This ring sets a repeating pipette's dose: 1 to 5 rack teeth, at 1 mm pitch, per thumb stroke. Depths are below the deck it turns on.

- **Cap:** hollow 35.1 mm across at the deck, closing at 22°; stop 7.9 mm up; 19.7 mm journal; front window for the thumb.
- **Carrier:** 18.6 to 19 mm across, stops upward at 37.4 mm. Its 4.4 × 4 mm rod continues up.
- **Button:** its 10.7 mm stem lands at 35.4 mm with up to 30 N, round an 8 mm spring.
- **Pawl, at the front:** held off the rack until released. Its nose ends at 70.4 mm; the releasing edge must be 1.7 mm above where driving starts.
- **Carriage post, about 32° to the right:** stops at 67.9 mm for 49 teeth, or lower, so that fillings hold whole doses.
- **Body:** three ribs, 22.06 mm across at 57.4 mm, closing downward at 0.6°.
- **Detent:** sprung 3 mm ball, 15.2 mm behind the axis.

15 to 40 °C, alcohol wipes, 20,000 a year.

Five doses need five release heights, so the sleeve's lower edge has steps 72° apart. With the 1.7 mm lead they lie 67.7, 66.7, 65.7, 64.7 and 63.7 mm below the deck.

Between them are five fill stops. Dividing 49 teeth by 1 to 5 leaves 0, 1, 1, 1 and 4 over, so the stops lie 67.9, 68.9, 68.9, 68.9 and 71.9 mm down.

Steps, stops and ledge are one injection moulding, so no joint adds to their errors. It is acetal, because the carrier slides in it and the sleeve turns on the ribs, with 0.08 to 0.1 mm of radial play.

The ledge is 2 mm thick. The stem's 30 N acts 4.6 mm from the wall, which gives 30 × 4.6 / (60 × 2²/6) = 3.5 MPa.

Five V-notches under the skirt, 1 mm deep, take the ball. The rim has 45 flutes for grip, and one to five ticks on top show the setting.

The model, in CadQuery:

```python
"""Dial. Its origin is on the axis at the deck, with z up; the constants ending in _Z are heights over the tip of the syringe's nozzle."""

from math import cos, radians, sin, tan
import cadquery as cq

DRAFT = 0.6
BORE_DRAFT = 0.5  # on the outside of the sleeve
PITCH, TEETH, SETTINGS, STROKE = 1, 49, 5, 8.5
STOP_Z = 201.5  # where the dial stops the carriage at setting 1
PAWL_Z = 224
CARRIER_Z = 232
DECK_Z = 269.4
CAP_SLOPE = 22
SILL = 2.4
DIAL_R, DIAL_H, DIAL_WAIST, DIAL_RIBS = 16.3, 7.7, 1.4, 45
SLEEVE_R = 10.8
SLEEVE_WALL = 1
HUB_R = 10
LEDGE_T = 2
CAM_LEAD = 1.7  # from a tooth up to its cam step: the nose comes in 0.6 over the tooth, and 0.43 to 0.75 with the play either way
DETENT_R, DETENT_DEPTH, DETENT_FLANK = 15.2, 1, 55
NOSE_DROP = 16.5
LANDING_Z = PAWL_Z - NOSE_DROP - STROKE  # where every stroke leaves the pawl's nose


def lean(height, angle=DRAFT):
    return height * tan(radians(angle))


def around(radius, azimuth):
    """A point in plan; the azimuth runs from the front by way of the right side."""
    return radius * sin(radians(azimuth)), -radius * cos(radians(azimuth))


sector, settings = 360 / SETTINGS, range(1, SETTINGS + 1)
stops = [STOP_Z - TEETH % teeth * PITCH - DECK_Z for teeth in settings]
bottom = min(stops)
ledge, web, inner = CARRIER_Z - DECK_Z, DIAL_H - 1.6, SLEEVE_R - SLEEVE_WALL
top_r = DIAL_R - lean(DIAL_H - SILL, CAP_SLOPE)
dial = (
    cq.Workplane("XZ")
    .polyline([
        (inner, bottom), (SLEEVE_R, bottom), (SLEEVE_R + lean(web - bottom, BORE_DRAFT), web), (top_r - 1.3, web),
        (DIAL_R - 1.6, 0), (DIAL_R, 0), (DIAL_R + 0.03, DIAL_WAIST), (DIAL_R, SILL), (top_r, DIAL_H), (HUB_R, DIAL_H),
        (HUB_R - lean(DIAL_H - ledge - LEDGE_T), ledge + LEDGE_T), (3.2, ledge + LEDGE_T), (3.2, ledge),
        (inner - lean(ledge - bottom), ledge)])
    .close()
    .revolve(360, (0, 0, 0), (0, 1, 0))
)

# Grip ribs
rib = (
    cq.Workplane("XY")
    .circle(0.75)
    .extrude(DIAL_H)
    .rotate((0, 0, 0), (0, 1, 0), -CAP_SLOPE)
    .translate((0, 0, SILL))
    .val()
)
dial = dial.cut(
    cq.Workplane("XY")
    .polarArray(DIAL_R + 0.25, -90, 360, DIAL_RIBS)
    .eachpoint(lambda loc: rib.moved(loc))
)

# On top, as many ticks as the setting drives teeth
for teeth in settings:
    ticks = (
        cq.Workplane("XY", origin=(0, -HUB_R - 1.7, DIAL_H))
        .rarray(1.2, 1, teeth, 1)
        .box(0.6, 2, 0.8)
        .rotate((0, 0, 0), (0, 0, 1), (1 - teeth) * sector)
    )
    dial = dial.cut(ticks)

# Each cam step frees the pawl one tooth sooner; the stop beside it ends the filling at a whole number of doses
for teeth, stop in zip(settings, stops):
    for edge, aside in ((LANDING_Z + teeth * PITCH + CAM_LEAD - DECK_Z, 0), (stop, sector / 2)):
        wedge = [(0, 0), *(around(SLEEVE_R + 2, (1 - teeth) * sector + aside + side * sector / 4) for side in (-1, 1))]
        dial = dial.cut(
            cq.Workplane("XY", origin=(0, 0, edge))
            .polyline(wedge)
            .close()
            .extrude(bottom - 1 - edge, taper=-1)
        )

# Detent notches
half = lean(2 * DETENT_DEPTH, DETENT_FLANK)
notch = (
    cq.Workplane("YZ", origin=(DETENT_R, 0, 0))
    .polyline([(-half, -DETENT_DEPTH), (half, -DETENT_DEPTH), (0, DETENT_DEPTH)])
    .close()
    .extrude(2, both=True)
)
for i in range(SETTINGS):
    dial = dial.cut(notch.rotate((0, 0, 0), (0, 0, 1), 90 + i * sector))

result = dial
```
